- Carries the electrical boxes on the front of a dust collector's stand. Positions are x from the machine's middle and z from the floor.
- It is fixed to a brace whose face leans back 4.9° and spans z = 1,142 to 1,235 mm. M10 bolts sit at (-178, 1,180), (-28, 1,165) and (-28, 1,193). They and their nuts have serrated flanges, whose teeth bite through the paint on plate and brace and so connect the frame to the earth stud.
- Starter: 160 x 250 x 145 mm, 2.5 kg, centred at (-30, 1,345), with M5 threads at ±55, ±100. It must hang upright.
- Junction box: 120 x 168 mm, 0.6 kg, centred at (-182, 1,373), with M5 threads at 0, ±60. Cable glands leave its back at (±27, 15), 30 mm across, and at (-30, -35), 14.4 mm across.
- The frame's earth stud, M6, belongs behind the junction box at (30, -35).
- A person may push the buttons, about 1,320 mm up, with 100 N.
- 400 a year.

The brace leans and the boxes must not, so the plate has one shallow bend of 4.9° at z = 1,215. Below it the plate lies flat on the brace; above it the front is upright.

At 320 mm wide and 1,473 mm to the top, it backs both boxes fully, with 12 mm between them. A 100 N push on the buttons acts about 105 mm above the bend. 10.5 N·m on 320 x 3 mm of steel is about 22 MPa, so 3 mm S235 is strong enough without edge flanges.

The junction box's cables leave through the plate. Its holes are 40 mm for the two larger glands and 19 mm for the earth lead, so each gland passes with room to spare. A 6 mm hole takes a pressed-in earth stud.

The laser cuts everything in one pass, then comes the single bend. The earth point is masked before powder coating, because paint would insulate it.

The model, in OpenSCAD:

```openscad
// Starter plate.

$fn = 96;

FRAME = 3;
HOLE_M5 = 5.5;
HOLE_M10 = 11;
FOOT = 640;
LEAN = 4.9;
BRACE_H = 93;
LOW_BRACE_TOP = 1235;
PANEL_X = [-260, 60];
PANEL_TOP = 1473;
PANEL_KNEE = 1215;
PANEL_BOLTS = [[-178, 1180], [-28, 1165], [-28, 1193]];
STARTER_AT = [-30, 1345];
JUNCTION_AT = [-182, 1373];
STARTER_SCREWS = [for (x = [-55, 55], z = [-100, 100]) [x, z]];
JUNCTION_SCREWS = [[0, -60], [0, 60]];
JUNCTION_GLANDS = [[27, 15, 25], [-27, 15, 25], [-30, -35, 12]];  // x, z and thread: to the starter, for the supply, for the earth lead
EARTH_AT = [30, -35];
SLOPE = tan(LEAN);

// Half the width of the stand at a height.
function half(z) = FOOT - z * SLOPE;

// A place on the stand's front face, measured up its slope.
function on_stand(p) = [p.x, p.y / cos(LEAN)];

// Holes through the sheet that lies at each place on a face.
module pierce(places, d, depth = 12) {
    for (p = places)
        translate(p) cylinder(d = d, h = 2 * depth, center = true);
}

// A point of the knee's bend, at a radius and an angle below the horizontal.
function on_bend(r, angle) = [
    knee - FRAME + r * cos(angle),
    PANEL_KNEE + FRAME * tan(LEAN / 2) - r * sin(angle)
];

// Places on the upright front of the starter plate.
function on_panel(at, places) = [for (p = places) at + p];

low = LOW_BRACE_TOP - BRACE_H;
knee = -half(PANEL_KNEE);

module stand() {
    translate([0, -FOOT, 0]) rotate([90 - LEAN, 0, 0]) children();
}

module panel() {
    translate([0, knee, 0]) rotate([90, 0, 0]) children();
}

// The bent sheet, with an inside radius equal to its thickness
module sheet() {
    translate([PANEL_X[0], 0, 0])
        rotate([90, 0, 90])
            linear_extrude(PANEL_X[1] - PANEL_X[0])
                polygon([
                    [knee, PANEL_TOP],
                    for (i = [0:4]) on_bend(FRAME, LEAN * i / 4),
                    [-half(low), low],
                    [-half(low) + FRAME * cos(LEAN), low - FRAME * sin(LEAN)],
                    for (i = [4:-1:0]) on_bend(2 * FRAME, LEAN * i / 4),
                    [knee + FRAME, PANEL_TOP]
                ]);
}

difference() {
    sheet();

    stand() pierce([for (p = PANEL_BOLTS) on_stand(p)], HOLE_M10);

    panel() {
        pierce(on_panel(STARTER_AT, STARTER_SCREWS), HOLE_M5);
        pierce(on_panel(JUNCTION_AT, JUNCTION_SCREWS), HOLE_M5);
        for (g = JUNCTION_GLANDS)
            pierce(on_panel(JUNCTION_AT, [[g[0], g[1]]]), 1.6 * g[2]);
        pierce(on_panel(JUNCTION_AT, [EARTH_AT]), 6);
    }
}
```
